A toy quadcopter opens and switches on with one push on its top. You are designing the part under the finger. Take heights from the top face of the circuit board below it.

- Cap: round hole of 8.7 mm. Its outer rim is at 8.1 mm; its collar ends at 4.6 mm, with a keyway on the craft's left, 1.4 mm wide, 2.1 mm high and out to radius 5.7 mm.
- Rod: 1.5 mm across, on the axis, end at 7.0 mm, pushing up with 3.4 N. It must go down 1.4 mm and no further.
- Board: a 2 mm hole on the axis, backed from below round that hole.
- Switch: plunger 4.1 mm in front of the axis, top at 2.3 mm. It closes after 0.3 mm and has 0.9 mm of travel. It must close after the rod has moved 0.7 mm.

The finger may press with 30 N. A flat floor must not press it at all. Yearly need: 100,000.

To keep a flat floor from working it, the top is flat and ends level with the rim, at 8.1 mm. The body is 8.3 mm across, with 0.2 mm of play all round, and a 10 mm flange under the collar keeps it in. A 1 mm key stops it turning, so the switch pin stays over its plunger.

The stroke ends on a central stem, which stops 1.4 mm above the board. Its ring-shaped end has about 6 mm², so 30 N gives 5 MPa, low for ABS. The rod sits in a bore up the stem.

The switch pin starts 0.8 mm above the plunger. The switch therefore closes at 1.1 mm and is pressed 0.6 mm at the end, never to its own stop.

I mould it hollow, parted under the flange. A power sign is sunk 0.15 mm into the top.

CAD program (build123d, mm):

```python
"""Button. Heights are from the floor under the craft: the board's top face is z = 59.4. The craft's front is -Y, its left +X."""

import math
from build123d import *

WALL = 1.0
RIB = 0.9
DRAFT, FINE_DRAFT = 1.0, 0.6
BUTTON_R = 4.15
BUTTON_Z = 67.5
STROKE = 1.4
FLANGE_R, FLANGE_Z, KEY_W, KEY_H = 5.0, 64.0, 1.0, 2.0
ROD_D = 1.5
ROD_L = 52
ROD_Z = 14.4
ROD_PLAY = 0.15
BOARD_T = 0.8
BOARD_Z = 58.6
BOARD_TOP = BOARD_Z + BOARD_T
STEM_Z = BOARD_TOP + STROKE
SWITCH_Y = -4.1
SWITCH_H = 2.3
SWITCH_PRESSED = 0.6
UP = (Align.CENTER, Align.CENTER, Align.MIN)
DOWN = (Align.CENTER, Align.CENTER, Align.MAX)


def lean(depth, angle=DRAFT):
    return abs(depth) * math.tan(math.radians(angle))


def level(z):
    return Plane.XY.offset(z)


def boss(x, y, d, tip, root, angle=FINE_DRAFT):
    """A round boss or core pin that is d across at its tip and grows by its draft toward its root."""
    grown = d / 2 + lean(root - tip, angle)
    with BuildPart() as solid:
        with Locations((x, y, min(tip, root))):
            Cone(*((d / 2, grown) if tip < root else (grown, d / 2)), abs(root - tip), align=UP)
    return solid.part


def along_u(section, u0, u1):
    """A section (y, z) drawn out along X, from u0 to u1."""
    with BuildPart() as solid:
        with BuildSketch(Plane.YZ.offset(u0)):
            Polygon(*section, align=None)
        extrude(amount=u1 - u0)
    return solid.part


def rib_section(v, tip, root, thick=RIB):
    grown = thick / 2 + lean(root - tip, FINE_DRAFT)
    return [(v - thick / 2, tip), (v + thick / 2, tip), (v + grown, root), (v - grown, root)]


flange_low, roof = FLANGE_Z - RIB, ROD_Z + ROD_L
with BuildPart() as button:
    add(boss(0, 0, 2 * BUTTON_R, BUTTON_Z, FLANGE_Z))
    fillet(button.edges().sort_by(Axis.Z)[-1], 0.25)
    with BuildSketch(level(BUTTON_Z)):
        Circle(2.5)
        Circle(1.9, mode=Mode.SUBTRACT)
        with Locations((0, 2)):
            Rectangle(2, 2, mode=Mode.SUBTRACT)
        with Locations((0, 1.3)):
            SlotOverall(3.2, 0.6, rotation=90)
    extrude(amount=-0.15, mode=Mode.SUBTRACT)
    # Flange, key, stem with a socket for the rod, and pin for the switch
    with Locations((0, 0, FLANGE_Z)):
        Cylinder(FLANGE_R, RIB, align=DOWN)
    add(along_u(rib_section(0, FLANGE_Z + KEY_H, FLANGE_Z, KEY_W), BUTTON_R - 0.5, FLANGE_R - 0.1))
    add(boss(0, 0, 2 * (BUTTON_R - RIB), roof, flange_low), mode=Mode.SUBTRACT)
    add(boss(0, 0, ROD_D + ROD_PLAY + 2 * WALL, STEM_Z, roof))
    add([boss(0, 0, ROD_D + ROD_PLAY, roof, STEM_Z), boss(0, 0, ROD_D + ROD_PLAY, STEM_Z + 0.35, STEM_Z, 45)], mode=Mode.SUBTRACT)
    add(boss(0, SWITCH_Y, 1.5, BOARD_TOP + SWITCH_H + STROKE - SWITCH_PRESSED, flange_low))

result = button.part
```
